- Purpose: joins a track drive's output shaft to the drum and sprockets that surround the drive, on a seabed crawler.
- Datum: the outer sprocket's outer face; outward is plus.
- Drum: its 104 bore opens at -0.5, and the disc must centre it. Six M6 screws on a 130 circle run through the sprocket into the drum.
- Outer sprocket: sand leaves through its six 24 holes on a 170 circle, midway between the screws; they must stay open.
- Shaft: flange 76 in diameter, from 21 to 30, with six M8 threads on a 60 circle and one M8 in the middle.
- Between them stands a fixed nose, 74 across, up to -16, and then a turning face seal, 60 across, up to 21. Both need free water round them.
- Belt lugs pass at radius 104.5, from 8 outward.
- Load: 176 N m peak, and 3 kN of belt pull acting at -79.
- Seawater and sand; 40 a year.

The shaft's flange lies 21 mm outside the sprocket, with the seal in between, so the disc needs a hollow hub that reaches out over the seal. It is turned from a slice of aluminium bar, with pilot and shaft seat cut in one set-up so that the drum runs true.

The plate is 10 thick and 200 across, which leaves 4.5 to the passing lugs. A pilot 5 long enters the drum.

A plain plate would shut all six sand holes of the outer sprocket: they reach from radius 73 to 97, and the plate reaches 100. So it has six holes of 24 on the same 170 circle, midway between the M6 screws, which leaves a rim of 3. They lie outside the circle of screws, so they don't weaken the plate between screws and hub.

The hub is 92 outside and 80 inside, 10 clear of the seal all round. At its root the pull gives 3,000 x 89 = 267 N m, and 267,000 / 32,700 mm³ = 8 MPa.

A 76 seat takes the flange, and an 8 mm web takes the six M8. At 176 N m each carries 176 / 0.03 / 6 = 0.98 kN, which friction holds. A recess in the middle sinks a washer of 40.

The part in build123d (millimetres):

```python
"""Drive disc. Its hollow hub reaches over the face seal to the shaft's flange; its pilot centres the drum.
Z points outward from the belt's middle, so the outer sprocket's outer face, the brief's datum, lies at Z = 79."""

import math
from typing import NamedTuple
from build123d import *

HUB_T = 8
WASHER_D = 40
WASHER_T = 4
SEAT_U = 55
SEAL_L = 45
DRIVE_FLANGE = 76
DRIVE_FLANGE_T = 9
DRIVE_PCD = 60
SHAFT_FLANGE_U = SEAT_U + SEAL_L
SHAFT_END = SHAFT_FLANGE_U + DRIVE_FLANGE_T
SPROCKET_U = 79
SAND_D, SAND_R = 24, 85  # the outer sprocket's sand holes, which go on through the plate
DRUM_NECK = 104
DRUM_PCD = 130
DISC_D, DISC_T, DISC_PILOT = 200, 10, 5
BOSS_D, BOSS_END = 92, SHAFT_END + HUB_T  # the disc's hub
CLEARANCE = {3: 3.4, 4: 4.5, 5: 5.5, 6: 6.6, 8: 9}
CAP_HEAD = {3: 5.5, 4: 7, 5: 8.5, 6: 10, 8: 13}
DOWN = (0, 0, -1)


class Holes(NamedTuple):
    """Like holes that enter at the points and run along one way."""
    points: list
    along: tuple
    d: float
    depth: float
    blind: bool = False
    tap: float = 0
    tap_depth: float = 0
    pitch: float = 0
    sink: float = 0
    counter: tuple = ()
    ream: bool = False


def clear(m, points, along, depth, sunk=False, counter=0):
    return Holes(points, along, CLEARANCE[m], depth, sink=round(2.24 * m, 2) * sunk, counter=(CAP_HEAD[m] + 1, counter) if counter else ())


def ring(pcd, count, z, start=0):
    return [(pcd / 2 * math.cos(a), pcd / 2 * math.sin(a), z) for a in (math.radians(start + 360 * k / count) for k in range(count))]


def mouths(holes, sunk=0):
    """Each hole's place, its Z pointing out of the hole."""
    way = Vector(holes.along).normalized()
    return [Location(Plane(Vector(p) + way * sunk, z_dir=-way)) for p in holes.points]


def half_section(points):
    """The face between the points (radius, z), ready to revolve."""
    with BuildSketch(Plane.XZ) as section:
        Polygon(*points, align=None)
    return section.sketch


def drill(*groups):
    """Cuts holes in the part that is being built."""
    for h in groups:
        r = h.d / 2
        wall = [(r, 0)]
        if h.tap:
            wall = [(h.tap / 2, 0), (h.tap / 2, -h.tap_depth)] + [(r, -h.tap_depth)] * h.blind
        elif h.sink:
            wall = [(h.sink / 2, 0), (r, r - h.sink / 2)]
        elif h.counter:
            wall = [(h.counter[0] / 2, 0), (h.counter[0] / 2, -h.counter[1]), (r, -h.counter[1])]
        if h.blind or not h.tap:
            wall.append((r, -h.depth))
        cutter = Solid.revolve(half_section([(0, 0), *wall, (0, -h.depth - 0.6 * r * h.blind)]).face(), 360, Axis.Z)
        with Locations(*mouths(h)):
            add(cutter, mode=Mode.SUBTRACT)


def turned(outside, inside=()):
    """The section of a turned piece; both lists of (radius, z) run toward +Z."""
    return half_section([*outside, *(inside[::-1] or [(0, outside[-1][1]), (0, outside[0][1])])])


DISC_U, DISC_END, DISC_PILOT_R, WASHER_U = SPROCKET_U - DISC_PILOT, SPROCKET_U + DISC_T, DRUM_NECK / 2 - 0.04, BOSS_END - WASHER_T
DISC_SHAPE = [(DISC_PILOT_R - 0.7, DISC_U), (DISC_PILOT_R, DISC_U + 0.7), (DISC_PILOT_R, SPROCKET_U), (DISC_D / 2, SPROCKET_U), (DISC_D / 2, DISC_END - 1), (DISC_D / 2 - 1, DISC_END),
              (BOSS_D / 2 + 4, DISC_END), (BOSS_D / 2, DISC_END + 4), (BOSS_D / 2, BOSS_END - 4), (BOSS_D / 2 - 4, BOSS_END)]
DISC_HOLLOW = [(DRIVE_FLANGE / 2 + 2, DISC_U), (DRIVE_FLANGE / 2 + 2, SHAFT_FLANGE_U - 3), (DRIVE_FLANGE / 2, SHAFT_FLANGE_U), (DRIVE_FLANGE / 2, SHAFT_END), (CLEARANCE[8] / 2, SHAFT_END)]
DISC_RECESS = [(CLEARANCE[8] / 2, WASHER_U), (WASHER_D / 2 + 0.5, WASHER_U), (WASHER_D / 2 + 0.5, BOSS_END)]
DISC_SCREWS = clear(6, ring(DRUM_PCD, 6, DISC_END), DOWN, DISC_T)
DISC_SAND = Holes(ring(2 * SAND_R, 6, DISC_END, 30), DOWN, SAND_D, DISC_T)
BOSS_SCREWS = clear(8, ring(DRIVE_PCD, 6, BOSS_END, 30), DOWN, HUB_T)

with BuildPart() as disc:
    revolve(turned(DISC_SHAPE, DISC_HOLLOW + DISC_RECESS))
    drill(DISC_SCREWS, DISC_SAND, BOSS_SCREWS)

result = disc.part
```
